This piece hangs a 27 kg robot, with 3.6 kg of load, in a tool's deck. Datum: the column's axis and the deck's top face, x toward the lift frame.

- Deck: 254 mm hole; three 1/4-20 screws from beneath on a 263.5 mm circle at 28, 148 and 268 degrees; 4 mm pins on it at 158 and 204.
- A 165 mm column slides through without touching; little air may pass. Down its side toward the ball screw runs a groove 24 mm wide, with its floor at x = 79.5.
- Frame and pillars end 5 mm below the datum. Frame: M6 threads at (96, ±30) and (95, ±61), 4 mm dowels at (108, ±37). Pillars, at ±115 degrees: M5 threads 111 mm out, 12 mm to each side.
- A can of 245.4 mm bore surrounds the underside, flat at x = 121.9.
- At (98, 0) sits the ball screw's upper bearing, 19 × 6 mm; at (90, ±15.5), bumpers with M4 studs.

The arm tilts it with 19 N m. Stay within 320 mm across and 20 mm above the deck. 300 a year.

Nearly everything here is round or drilled, so I turn a ring of 6061-T6 on both sides and anodise it black.

The rim is 288 mm across and 13 mm thick. The deck screws lie in shallow grooves, 1.5 mm deep, which leaves 11.2 mm of thread. A 5 mm spigot of 245.2 mm, with a flat for the seam, goes down into the can and meets frame and pillars. There the ring is 18 mm thick, so the M6 and M5 heads sink 8 mm and stay below the top.

The bore is 166.5 mm: 0.75 mm round the column, narrow enough to throttle the air without rubbing. Only at the column's groove is the gap 3.75 mm, which adds 65 mm² to the ring's 390 mm²: a sixth more way for the air.

The bearing's seat and the places for the frame's dowels are cut in one set-up, because together they line the ball screw up with the rails. One dowel enters a reamed hole and the other a slot 1 mm longer than wide, so their distance needn't match. Edges that a hand meets are broken.

The deck's pins are served in the same way: the one at 158 degrees enters a round 4 mm reamed hole, and the one at 204 a slot, 4.04 mm wide and 5.04 mm long, along the line between the pins. They stand 103 mm apart, and in two round holes they would bind if deck and flange differed by a few hundredths of a millimetre.

The part in CadQuery (millimetres):

```python
"""Top flange."""

import math
import cadquery as cq

FIT = 0.04  # play of a dowel across its slot
RING_PRESS = 0.01
LEAD = 0.5  # lead-in chamfer
EDGE = 0.3  # broken edge
CAN_D = 247
CAN_T = 0.8
CAN_BORE_R = CAN_D / 2 - CAN_T
SEAM_X = CAN_BORE_R - CAN_T  # the flat behind the lap
SPIGOT_D = 245.2
FLANGE_D, FLANGE_T, FLANGE_SPIGOT, FLANGE_BORE = 288, 13, 5, 166.5
FRAME_ANGLE = 12
MOUNT_PCD, MOUNT_ANGLE, LOCATOR_ANGLES, LOCATOR_D = 263.53, 40, (170, 216), 4  # three 1/4-20 UNC holes for the tool deck
MOUNT_GROOVE_RS, MOUNT_GROOVE_W, MOUNT_GROOVE_DEPTH = (127.5, 137.5), 8, 1.5  # each lies in a radial groove under the flange
FRAME_SCREWS = [(x, s * y) for x, y in ((96, 30), (95, 61)) for s in (1, -1)]
FLANGE_DOWELS = [(108, 37), (108, -37)]
DOWEL_D, DOWEL_DEPTH, DOWEL_SLOT, DOWEL_SLOT_DEPTH = 4, 9, 1, 8.5  # of each pair, one dowel enters a reamed hole and the other a slot, so much longer than wide
PILLAR_R = 106
PILLAR_T = 10
PILLAR_ANGLE = 115
PILLAR_SPAN = 24
SCREW_X = 98
STEADY = (6, 19, 6)
STEADY_SEAT = (STEADY[1] - RING_PRESS, 7.5)
HIGH_BUMPERS = [(90, 15.5), (90, -15.5)]
QUARTER = 6.35
THREADS = {4: (0.7, 3.3, 4.5, 8), 5: (0.8, 4.2, 5.5, 9.5), 6: (1, 5, 6.6, 11)}  # pitch, core, clearance hole, counterbore
DRILL_POINT = 140


def polar(r, angle):
    return r * math.cos(math.radians(angle)), r * math.sin(math.radians(angle))


def turned_by(angle, points):
    c, s = polar(1, angle)
    return [(x * c - y * s, x * s + y * c) for x, y in points]


def turned(at, outline):
    """Revolves a half section, as (radius, height), about the vertical through a point."""
    return cq.Workplane("XZ", origin=at).polyline(outline).close().revolve(360, (0, 0, 0), (0, 1, 0))


def drilled(at, *wall):
    """A blind hole that goes up from a point and ends in the drill's point."""
    r, depth = wall[-1]
    return turned(at, [(0, 0), *wall, (0, depth + r / math.tan(math.radians(DRILL_POINT / 2)))])


def hole_and_slot(body, z, pair, d, depth):
    """Takes a pair of dowels that are pressed into the mating piece."""
    (x0, y0), (x1, y1) = pair
    hole = drilled((x0, y0, z), (d / 2 + EDGE, 0), (d / 2, EDGE), (d / 2, depth))
    # The slot lies along the line of the two dowels, so that their distance needn't match.
    slot = (
        cq.Workplane("XY", origin=(x1, y1, z))
        .slot2D(DOWEL_SLOT + d + FIT, d + FIT, math.degrees(math.atan2(y1 - y0, x1 - x0)))
        .extrude(min(depth, DOWEL_SLOT_DEPTH))
    )
    mouth = cq.selectors.BoxSelector((x1 - d, y1 - d, z - EDGE), (x1 + d, y1 + d, z + EDGE))
    return body.cut(hole).cut(slot).edges(mouth).chamfer(EDGE)


PILLAR_ENDS = [(PILLAR_R + PILLAR_T / 2, y) for y in (-PILLAR_SPAN / 2, PILLAR_SPAN / 2)]
PILLAR_SCREWS = [p for s in (1, -1) for p in turned_by(s * PILLAR_ANGLE, PILLAR_ENDS)]
FLANGE_SUNK = 8

low = -FLANGE_SPIGOT

# Flange, spigot and bore
spigot = cq.Workplane("XY").circle(SPIGOT_D / 2).extrude(low).faces("<Z").edges().chamfer(LEAD)
body = (
    cq.Workplane("XY")
    .circle(FLANGE_D / 2)
    .extrude(FLANGE_T)
    .edges("%CIRCLE")
    .chamfer(LEAD)
    .union(spigot)
    .faces(">Z")
    .workplane(origin=(0, 0, 0))
    .hole(FLANGE_BORE)
    .edges(cq.selectors.RadiusNthSelector(0))
    .chamfer(LEAD)
)

# Flat behind the lap of the can
body = body.cut(
    cq.Workplane("XY", origin=(SEAM_X, 0, low)).box(CAN_D, CAN_D, FLANGE_SPIGOT, centered=(False, True, False))
)

# Radial grooves under the flange
body = body.cut(
    cq.Workplane("XY")
    .polarArray(sum(MOUNT_GROOVE_RS) / 2, MOUNT_ANGLE - FRAME_ANGLE, 360, 3)
    .slot2D(MOUNT_GROOVE_RS[1] - MOUNT_GROOVE_RS[0] + MOUNT_GROOVE_W, MOUNT_GROOVE_W)
    .extrude(MOUNT_GROOVE_DEPTH)
)

# Through holes from the top, with broken edges
body = (
    body.faces(">Z")
    .workplane(origin=(0, 0, 0))
    .polarArray(MOUNT_PCD / 2, MOUNT_ANGLE - FRAME_ANGLE, 360, 3)
    .hole(QUARTER)
    .pushPoints(FRAME_SCREWS)
    .cboreHole(*THREADS[6][2:], FLANGE_SUNK)
    .pushPoints(PILLAR_SCREWS)
    .cboreHole(*THREADS[5][2:], FLANGE_SUNK)
    .faces(">Z")
    .edges("%CIRCLE")
    .filter(lambda e: e.radius() < FLANGE_BORE / 2)
    .chamfer(EDGE)
)

body = hole_and_slot(body, 0, [polar(MOUNT_PCD / 2, a - FRAME_ANGLE) for a in LOCATOR_ANGLES], LOCATOR_D, 8)  # for the deck's pins
body = hole_and_slot(body, low, FLANGE_DOWELS, DOWEL_D, DOWEL_DEPTH)

# Tapped holes for the bumpers
pitch, core = THREADS[4][:2]
for x, y in HIGH_BUMPERS:
    body = body.cut(drilled((x, y, low), (4 / 2, 0), (4 / 2, 7.5), (core / 2, 7.5), (core / 2, 7.5 + 2 * pitch)))

# seat of the bearing that steadies the ball screw
seat_r, seat_depth = STEADY_SEAT[0] / 2, STEADY_SEAT[1]
body = body.cut(
    turned((SCREW_X, 0, low), [(0, 0), (seat_r + EDGE, 0), (seat_r, EDGE), (seat_r, seat_depth), (0, seat_depth)])
)

result = body
```
